- Base of a frame fixed to a patient's skull, worn during MR and CT imaging and then clipped to a treatment couch.
- Datum: middle of the ring, on the couch adapter's face.
- Adapter: its opening is part of an octagon, 206 mm wide and reaching 117 mm from the datum toward the back of the head. It is open toward the face, so the ring rests on it only up to about 20 mm in front of the datum.
- Three clips, 20 mm wide, bear 15 mm above the adapter. They stand against the ring's outside at 111 mm left and right and 125 mm toward the back of the head.
- Four posts, 16 × 10 mm, stand upright against the ring's inside. M6 screws hold them through the ring from outside, at (±90.5, ±104.5), 7.5 mm up and at 45°.
- A bowed bar closes the ring in front of the mouth; its M5 screws are 120 mm apart.
- Head: up to 175 mm wide and 200 mm deep must pass.
- Load: each post is pushed outward by 300 N, up to 195 mm above the adapter when a long post is slid right up.
- 40 a year.

Imaging rules out magnetic metal, and the posts twist the ring hard. Aluminium 7075-T6, milled from 15 mm plate, answers both. The thickness matches the clips.

The ring is an octagon, 222 × 250 mm outside, with a band 14 mm wide. That leaves 194 × 222 mm for the head, and the clips can lap the band by 8 mm. The four slanted corners give each post a flat seat square to its screw, which passes a 6.6 mm hole.

Over the face the band is left open for 100 mm, so the mouth stays accessible until the separate bar is screwed on. Two M5 threads beside the gap take it.

The bar must not conduct. So far it is drawn in aluminium, and the frame is not safe for MR with it: it closes a loop round the head, in which the scanner's radio field can drive a current and heat the frame. The bar's designer is therefore asked for glass-fibre epoxy, 6 mm thick and 15 mm high at the ends, with M5 × 12 screws of A4 stainless steel. The ring's metal then stays open for the full 100 mm, and its two threads suit that bar. Posts and pins still join the ring to the head, so the heating must be measured on a dummy head before a patient wears the frame in the scanner.

A post slid right up puts 300 N × 187.5 mm = 56 N·m of twist on the band. If one side takes it all, the shear away from the screw holes is 56,000/617 = 91 MPa, low for this alloy.

The model, in build123d:

```python
"""Frame ring. The origin is the brief's datum: x runs across the head, y up from the adapter, and z toward the patient's face."""

import math
from typing import NamedTuple
from build123d import *

DOCK_AT = (-615, 890)
DOCK_W = 32
FRAME_HALF, FRAME_CORNER, FRAME_BAND, FRAME_T, FRAME_Z = (111, 125), 41, 14, 15, 880
FRONT_PIECE_X = (50, 72)
FRONT_PIECE_T = 6
FRAME_POST = (16, 10)
Y = Vector(0, 1, 0)
Z = Vector(0, 0, 1)
SIDES = (1, -1)


def block(x, y, z):
    """A box from its three spans."""
    (x0, x1), (y0, y1), (z0, z1) = sorted(x), sorted(y), sorted(z)
    return Solid.make_box(x1 - x0, y1 - y0, z1 - z0, Plane((x0, y0, z0)))


def outline(corners):
    """A face from corners (u, v) or (u, v, radius)."""
    face = Face(Wire.make_polygon([c[:2] for c in corners]))
    if face.normal_at().Z < 0:
        face = Face(Wire.make_polygon([c[:2] for c in corners[::-1]]))
    for c in corners:
        if len(c) > 2 and c[2]:
            face = face.fillet_2d(c[2], [face.vertices().sort_by_distance(c[:2])[0]])
    return face


def prism(face, axis, span):
    """A face of the drawing plane drawn out along X (the face is y, z), Y (x, z) or Z (x, y)."""
    a, b = sorted(span)
    plane, way = {"X": (Plane.YZ.offset(a), (1, 0, 0)), "Y": (Plane.XZ.offset(-a), (0, 1, 0)), "Z": (Plane.XY.offset(a), (0, 0, 1))}[axis]
    return Solid.extrude(plane * face, Vector(way) * (b - a))


def rod(at, way, d, length):
    return Solid.make_cylinder(d / 2, length, Plane(Vector(at), z_dir=Vector(way)))


def spun(profile, at=(0, 0, 0), way=Z, arc=360):
    """Corners (radius, along, [rounding]) turned about a line."""
    return Plane(Vector(at), z_dir=Vector(way)) * Solid.revolve(Plane.XZ * outline(profile), arc, Axis.Z)


def both_ways(half, radius=0):
    """Corners of the right half, from below upward, and those of the left."""
    return [(x, v, r[0] if r else radius) for x, v, *r in half] + [(-x, v, r[0] if r else radius) for x, v, *r in half[::-1] if x]


def cut(*tools):
    """Takes these solids, and lists of solids, out of the part that is being built."""
    add([s for t in tools for s in (t if isinstance(t, list) else [t])], mode=Mode.SUBTRACT)


def point(place, p):
    return (place * Pos(p)).position


def turned(place, way):
    return point(place, way) - place.position


PITCH = {3: 0.5, 4: 0.7, 5: 0.8, 6: 1, 8: 1.25, 10: 1.5, 12: 1.75, 16: 2, 20: 2.5, 24: 3}
CLEARANCE = {3: 3.4, 4: 4.5, 5: 5.5, 6: 6.6, 8: 9, 10: 11, 12: 13.5, 16: 17.5, 20: 22, 24: 26}
HEAD_D = {3: 5.5, 4: 7, 5: 8.5, 6: 10, 8: 13, 10: 16, 12: 18, 16: 24, 20: 30}  # ISO 4762
SLEEVE_D, SLEEVE_FLANGE_D, SLEEVE_FLANGE_T, SLEEVE_PLAY = {5: 8, 6: 9}, {5: 11, 6: 12}, 1, 0.3  # flanged compression sleeves, which keep a screw's load off plastic
COUNTERSINK = 2.24  # ISO 10642: the head across, in diameters


class Screws(NamedTuple):
    """Screws of one size: each seat is where a head bears, and the way its shank points; grip is what it passes before its thread."""
    d: int
    length: int
    grip: float
    seats: list
    kind: str

    def at(self, *places):
        return self._replace(seats=[(point(place, p), turned(place, way)) for place in places for p, way in self.seats])

    def clear(self):
        return [rod(p, way, CLEARANCE[self.d], self.grip) for p, way in self.seats]

    def sunk(self, depth):
        return self.clear() + [rod(p, -way, HEAD_D[self.d] + 1, depth) for p, way in self.seats]

    def sleeved(self, depth):
        recesses = [rod(p + way * SLEEVE_FLANGE_T, -way, SLEEVE_FLANGE_D[self.d] + 1, depth + SLEEVE_FLANGE_T) for p, way in self.seats]
        return recesses + [rod(p, way, SLEEVE_D[self.d] + SLEEVE_PLAY, self.grip) for p, way in self.seats]

    def countersunk(self):
        r, hole = COUNTERSINK * self.d / 2, CLEARANCE[self.d] / 2
        return [spun([(0, 0), (r, 0), (hole, r - hole), (hole, self.grip), (0, self.grip)], p, way) for p, way in self.seats]

    def depth(self):
        return math.ceil(self.length - self.grip + 1.5 * PITCH[self.d])

    def tapped(self, depth=None):
        return [rod(p + way * self.grip, way, self.d, depth or self.depth()) for p, way in self.seats]

    def threads(self, depth=None):
        return [{"male": False, "d": self.d, "pitch": PITCH[self.d], "from": p + way * self.grip, "to": p + way * (self.grip + (depth or self.depth()))} for p, way in self.seats]


def screws(d, length, grip, way, points, kind="Screw"):
    return Screws(d, length, grip, [(Vector(p), Vector(way)) for p in points], kind)


FRAME_PLACE = Pos(0, DOCK_AT[0] + DOCK_W / 2, FRAME_Z)
POST_PLACES = [FRAME_PLACE * Plane((a * (FRAME_HALF[0] - FRAME_CORNER / 2), 0, b * (FRAME_HALF[1] - FRAME_CORNER / 2)), x_dir=Y, z_dir=(a, 0, b)).location for b in SIDES for a in SIDES]
POST_KNOB = screws(6, 30, FRAME_BAND + FRAME_POST[1], -Z, [(FRAME_T / 2, 0, 0)], "Thumb screw")
FRONT_PIECE_SCREWS = screws(5, 12, FRONT_PIECE_T, -Z, [(s * (FRONT_PIECE_X[0] + 10), FRAME_T / 2, FRAME_HALF[1] + FRONT_PIECE_T) for s in SIDES], "Button screw")


def octagon(inset, radius):
    (x, z), c = (h - inset for h in FRAME_HALF), FRAME_CORNER - inset * (2 - math.sqrt(2))
    return both_ways([(x - c, -z), (x, c - z), (x, z - c), (x - c, z)], radius)


with BuildPart() as ring:
    add(prism((outline(octagon(0, 6)) - outline(octagon(FRAME_BAND, 6))).face(), "Y", (0, FRAME_T)))
    cut(block((-FRONT_PIECE_X[0], FRONT_PIECE_X[0]), (0, FRAME_T), (0, 200)), FRONT_PIECE_SCREWS.tapped())  # open over the face; the bar across the gap must not conduct
    cut(POST_KNOB._replace(grip=FRAME_BAND).at(*POST_PLACES).at(FRAME_PLACE.inverse()).clear())

result = ring.part
```
